Chamber liner of a refrigerated centrifuge, between −9 and +40 °C. Origin: rotor axis, on the inside floor.
- Rotors up to 280 mm across turn in it.
- A cooling coil of 8 mm copper tube is soldered to the outside at 171 mm radius, from 37 to 141 mm height.
- The upper edge passes a 346 mm deck hole whose top is at 155 mm. A rubber gasket grips the edge just above it, in a groove for 1 mm sheet.
- The motor neck, 100 mm across, rises through the floor and sways. A rubber boot seals on the floor between 62 and 78 mm radius.
- Drain fitting with a 23.9 mm head at (−80, −66); sensor with M8 thread at (85, −98).
- It is wet with condensate, wiped with 70% ethanol, and must have no corners that hold dirt.
- 1,500 a year.

Condensate and ethanol call for stainless steel, and the coil has to be soldered to it, so I choose 304. The gasket's groove sets the sheet at 1 mm. A round pan in these numbers is spun, which avoids a deep-drawing tool.

The wall is 170 mm in inside radius and 157 mm deep, so its edge stands 2 mm above the deck for the gasket to grip. Near the floor it steps in to 162 mm radius, which still leaves a 280 mm rotor 22 mm all round. The coil lies on the straight wall above the step.

The floor corner has a 16 mm radius and the step two of 5 mm. All are easy to spin and to wipe.

The centre opening is 124 mm, 12 mm clear of the motor neck. Drain and sensor holes, 24 and 8.2 mm, are drilled after spinning.

CAD program (FreeCAD, mm):

```python
"""Bowl."""

import FreeCAD as App
import Part
from FreeCAD import Vector
import math

BOWL_R = 170
BOWL_T = 1
BOWL_DEPTH = 157
BOWL_HOLE = 62
DRAIN_AT, PROBE_AT = (-80, -66), (85, -98)
NIPPLE_HEAD = 11.95


def skin(line, outside):
    """A shell about z whose inside follows the line."""
    foot = Part.LineSegment(outside[0].Vertexes[0].Point, line[0].Vertexes[0].Point).toShape()
    rim = Part.LineSegment(line[-1].Vertexes[-1].Point, outside[-1].Vertexes[-1].Point).toShape()
    profile = Part.Wire(line + [rim] + outside[::-1] + [foot])
    return Part.Face(profile).revolve(Vector(0, 0, 0), Vector(0, 0, 1), 360)


def bowl_line(out=0):
    """The bowl's rounded section line in XZ, moved outwards by out."""
    step = BOWL_R - 8
    points = [
        Vector(BOWL_HOLE, 0, 0),
        Vector(step, 0, 0),
        Vector(step, 0, 21),
        Vector(BOWL_R, 0, 28),
        Vector(BOWL_R, 0, BOWL_DEPTH),
    ]

    def moved(point, direction):
        return point + Vector(0, 1, 0).cross(direction) * out

    edges = []
    start = moved(points[0], (points[1] - points[0]).normalize())
    for before, corner, after, radius in zip(points, points[1:], points[2:], (16, 5, 5)):
        d1 = (corner - before).normalize()
        d2 = (after - corner).normalize()
        half = d1.getAngle(d2) / 2
        trim = radius * math.tan(half)
        inward = (d2 - d1).normalize()
        middle = corner + inward * (radius / math.cos(half) - radius)

        arc_start = moved(corner - d1 * trim, d1)
        arc_middle = moved(middle, (d1 + d2).normalize())
        arc_end = moved(corner + d2 * trim, d2)
        edges.append(Part.LineSegment(start, arc_start).toShape())
        edges.append(Part.Arc(arc_start, arc_middle, arc_end).toShape())
        start = arc_end
    end = moved(points[-1], (points[-1] - points[-2]).normalize())
    edges.append(Part.LineSegment(start, end).toShape())
    return edges


def hole(at, radius):
    """A cutter through the bowl's floor."""
    return Part.makeCylinder(radius, BOWL_T + 2, Vector(at[0], at[1], -BOWL_T - 1))


bowl = skin(bowl_line(), bowl_line(BOWL_T))
bowl = bowl.cut(hole(DRAIN_AT, NIPPLE_HEAD + 0.05))
bowl = bowl.cut(hole(PROBE_AT, 4.1))

result = bowl
Part.show(result)
```
